- The last bone of a robotic finger. It closes 0 to 90° on its joint and anchors the finger's tendon.
- Datum: joint pin axis, x to the tip, z to the finger's back.
- Next link: cheeks 8.8 mm wide overall, with their stop face for 0° at x = 5.3. Their underside, 5.3 mm below the pin, is the stop at 90°. The pin is 2 mm.
- Spring: a leg of 0.5 mm wire presses up at z = 4.25, reaching to x = 8. It lies at y = 4.
- Tendon: 0.5 mm cord on the palm side, up to 75 N. It comes at z = -1.6 off a pulley in the next link, centred on y = -0.7. It ends in a ferrule, 1.8 mm across and 3 mm long, behind a steel strip, 9 × 5 × 1.5 mm, that must bend freely for 4.2 mm and carries a force gauge.
- Angle sensor: 2.64 × 2.9 × 1.1 mm, at x = 4.5 beside the pin, facing a magnet in the next link's cheek on the -y side.
- A soft cap, 18 mm across and ending at x = 27, is pulled over it and must not slide off.
- Loads: 7 N at the pad, 50 N sideways knock.
- Fifty a year.

The outside is round with a domed end, so I turn it from 7075 bar: 15 mm across, with the dome ending at x = 25.5. That leaves 1.5 mm of soft cap at the tip. The same turning cuts a groove 2 mm wide and 0.4 mm deep, where a bead in the cap can lock.

Milling does the rest. Flats 12.6 mm apart and a 9 mm gap leave two ears 1.8 mm thick, with 0.1 mm of play on each side of the cheeks. The sensor sits in a pocket 1.3 mm deep, so only 0.5 mm of ear remains under it. That is the weak spot for the side knock, and I would test it.

A channel from the palm side, with its roof at z = 4.25, takes the spring's leg. A 1.9 mm slot lets the cord lie in from below. A side window gives the steel strip room to bend, and a close slot above it holds the strip's root for bonding. The slot ends at y = 2.5, where the edge of the centred 5 mm strip lies. In a window of the same depth that edge would touch the floor, where it can rub or catch glue, so the window goes 0.3 mm deeper than the slot, to y = 2.8.

The part in build123d (millimetres):

```python
"""Distal phalanx."""

import math
from collections import namedtuple
from build123d import *

SIDE_PLAY = 0.1
LEAD_IN = 0.3
Hinge = namedtuple("Hinge", "root cheek top pin track pulley rim spring")
Spring = namedtuple("Spring", "name wire coil turns preload leg dip tail hub")
TIP_SPRING = Spring("Tip", wire=0.5, coil=8, turns=5, preload=62, leg=8, dip=0, tail=4, hub=5.9)
DIP = Hinge(root=5.3, cheek=4.4, top=5.2, pin=2, track=-0.7, pulley=1.6, rim=3.2, spring=TIP_SPRING)
DOME_X = 18
FINGER_D = 16
DISTAL_D, DISTAL_FLAT, EAR_R, EAR_UNDER = 15, 6.3, 4.5, 3.4
SLOT_W = 1.9
HALL_POCKET, HALL_CORNER, HALL_DEPTH, HALL_X = (3.8, 4.4), 0.8, 1.3, 4.5
CHANNEL_R = 2.1
CHANNEL_SIDE = 4.9
DISTAL_CHANNEL = 10.5
WAY_Z = -1.1  # floor of the tendon's way
LEAF_X = 13
LEAF_T = 1.5
LEAF_W = 5
LEAF_Z = (-4.8, 4.2)
WINDOW_X, WINDOW_Z = (12, 20.5), (-5.2, 1.2)
WINDOW_ROOM = 0.3  # between the leaf's edge and the window's floor
CAP_GROOVE_X, CAP_GROOVE = (8.5, 10.5), 0.4  # round the distal phalanx, for a bead in the cap


def polar(r, angle):
    return r * math.cos(math.radians(angle)), r * math.sin(math.radians(angle))


def side(y, x=0):
    """The x-z plane at y, with its origin at x; it faces -y."""
    return Plane((x, y, 0), (1, 0, 0), (0, -1, 0))


def level(z):
    return Plane.XY.offset(z)


def outline(plane, corners):
    """A closed outline; a corner with a third number is rounded to that radius."""
    area = sum(a[0] * b[1] - a[1] * b[0] for a, b in zip(corners, [*corners[1:], corners[0]]))
    with BuildSketch(plane) as sketch:
        Polygon(*[c[:2] for c in corners[::1 if area > 0 else -1]], align=None)
        for x, y, radius in (c for c in corners if len(c) > 2 and c[2]):
            fillet(sketch.vertices().sort_by_distance((x, y, 0))[0], radius)
    return sketch.sketch


def oblong(plane, x0, x1, y0, y1, radius=0):
    return outline(plane, [(x0, y0, radius), (x1, y0, radius), (x1, y1, radius), (x0, y1, radius)])


def discs(plane, d, centres=((0, 0),)):
    with BuildSketch(plane) as sketch:
        with Locations(*centres):
            Circle(d / 2)
    return sketch.sketch


def cut(sketch, depth, both=False):
    extrude(sketch, amount=depth, both=both, mode=Mode.SUBTRACT)


def hole(at, along, d, depth, lead_in=0):
    """A hole from the point at, with a chamfer at its mouth."""
    mouth = Plane(at, z_dir=along)
    cut(discs(mouth, d), depth)
    if lead_in:
        with Locations(mouth):
            Cone(d / 2 + lead_in, d / 2, lead_in, align=(Align.CENTER, Align.CENTER, Align.MIN), mode=Mode.SUBTRACT)


def coil_top(spring):
    """The outside radius of the coil with its joint straight; its tail presses on a face at this height."""
    return (spring.coil + spring.wire) / 2


def roof(hinge):
    """Height of the roof of this part's channel, where the spring's leg presses."""
    along, down = polar(1, hinge.spring.dip)
    return (coil_top(hinge.spring) - hinge.root * down) / along


def hall_pocket(plane):
    return oblong(plane, HALL_X - HALL_POCKET[0] / 2, HALL_X + HALL_POCKET[0] / 2, -HALL_POCKET[1] / 2, HALL_POCKET[1] / 2, HALL_CORNER)


def channel(hinge, to):
    """Hollows a link from the palm's side, for the tendon and the spring's leg."""
    return oblong(level(roof(hinge)), 0, to, hinge.track - SLOT_W / 2 - SIDE_PLAY, min(hinge.cheek + SIDE_PLAY, CHANNEL_SIDE), CHANNEL_R)


def outer_fork(hinge, flat, flat_to, channel_to):
    """Side flats, fork, channel, pin hole and Hall pocket."""
    gap = hinge.cheek + SIDE_PLAY
    for way in (1, -1):
        cut(oblong(side(way * flat), -FINGER_D, flat_to, -FINGER_D, FINGER_D), -way * FINGER_D)
    cut(oblong(side(0), -FINGER_D, hinge.root, -FINGER_D, FINGER_D), gap, both=True)
    cut(channel(hinge, channel_to), -FINGER_D)
    hole((0, -flat, 0), (0, 1, 0), hinge.pin, 2 * flat, LEAD_IN)
    cut(hall_pocket(side(-flat)), -HALL_DEPTH)


def distal_corners():
    r, tip = DISTAL_D / 2 + 0.5, DOME_X + DISTAL_D
    return [(-EAR_R, EAR_R, EAR_R - 0.1), (-EAR_R, -EAR_UNDER, EAR_UNDER), (DIP.root, -EAR_UNDER, 1.6), (DIP.root, -r), (tip, -r), (tip, r), (DIP.root, r), (1, EAR_R)]


def leaf_slot(plane):
    """The slot that holds the tension leaf's root."""
    with BuildSketch(plane) as sketch:
        with Locations((LEAF_X + LEAF_T / 2, LEAF_Z[1] / 2)):
            SlotCenterToCenter(LEAF_Z[1], LEAF_T + 0.08, rotation=90)
    return sketch.sketch


def finger_end(start, r):
    """Half section of a cylinder that ends in the fingertip's dome."""
    with BuildSketch() as sketch:
        with BuildLine():
            Polyline((DOME_X, r), (start, r), (start, 0), (DOME_X + r, 0))
            CenterArc((DOME_X, 0), r, 0, 90)
        make_face()
    return sketch.sketch


def grooved_end(start, r):
    """The same, with the groove that holds the cap."""
    with BuildSketch() as sketch:
        add(finger_end(start, r))
        add(oblong(Plane.XY, *CAP_GROOVE_X, r - CAP_GROOVE, r + 1), mode=Mode.SUBTRACT)
    return sketch.sketch


r = DISTAL_D / 2
with BuildPart() as part:
    revolve(grooved_end(-EAR_R, r), Axis.X)
    extrude(outline(side(0), distal_corners()), amount=FINGER_D, both=True, mode=Mode.INTERSECT)
    outer_fork(DIP, DISTAL_FLAT, DOME_X + r, DISTAL_CHANNEL)
    cut(oblong(side(0), 0, DOME_X + r, -FINGER_D, WAY_Z), SLOT_W / 2, both=True)
    # room for the tension leaf and the tendon's ferrule, deeper than the slot so that the leaf bends freely
    cut(oblong(side(LEAF_W / 2 + WINDOW_ROOM), *WINDOW_X, *WINDOW_Z, 0.8), FINGER_D)
    cut(leaf_slot(side(LEAF_W / 2)), FINGER_D)

result = part.part
```
